Background: a server fan floats between two guards, and this part supports one corner of its outlet end.

Requirements
- Sit between the fan's flange and a plate parallel to it, 2.3 mm apart, and press lightly on both.
- Locate in a Ø4.5 hole in each, on one axis. The flange is 2.8 mm thick, the plate 1.8 mm.
- Stay in the flange by itself until the plate is pressed on along that axis, then guide the plate's hole, which nobody can see, into place.
- Stand no more than 1.6 mm out of the plate's far side.
- The plate has a flat seat Ø8 round its hole.
- Carry about 7 N in a knock, and damp rotor vibration at up to 12,000 rpm.
- 40 °C air. Four per fan, 800,000 a year.

Blind assembly shapes this part as much as damping does. It is compression-moulded silicone, 35 Shore A, and the same at both ends, so it can't be fitted the wrong way round.

- **Cushion:** 7 mm across, inside the 8 mm seat, and 2.8 mm high. The 2.3 mm gap squeezes it by 0.5 mm.
- **Spigots:** 4.6 mm across, so they hold in the 4.5 mm holes by friction. There is no bead, because the closed plate traps the stud anyway.
- **Points:** the last 1.2 mm of each spigot tapers to 2.6 mm. That gives the plate's hole almost 1 mm of lead-in a side.
- **Length:** each spigot is 2.8 mm long. It fills the flange, and stands 1.0 mm out of the thinner plate.

With no undercut along its axis, the mould simply parts round the cushion.

The model, in FreeCAD:

```python
"""Rubber stud. A cushion between the fan's flange and the outlet guard, with a pointed spigot in each."""

import FreeCAD as App
import Part
from FreeCAD import Vector

GROMMET_T = 2.8
NECK_D, NECK_L = 4.6, 2.8
STUD_D, STUD_TIP_D, STUD_TAPER = 7, 2.6, 1.2  # 35 Shore A

neck_z = GROMMET_T / 2 + NECK_L - STUD_TAPER

cushion = Part.makeCylinder(STUD_D / 2, GROMMET_T, Vector(0, 0, -GROMMET_T / 2))  # drawn free, though it is squeezed
neck = Part.makeCylinder(NECK_D / 2, 2 * neck_z, Vector(0, 0, -neck_z))
tips = [Part.makeCone(NECK_D / 2, STUD_TIP_D / 2, STUD_TAPER, Vector(0, 0, s * neck_z), Vector(0, 0, s))
        for s in (-1, 1)]

result = cushion.multiFuse([neck] + tips).removeSplitter()
Part.show(result)
```
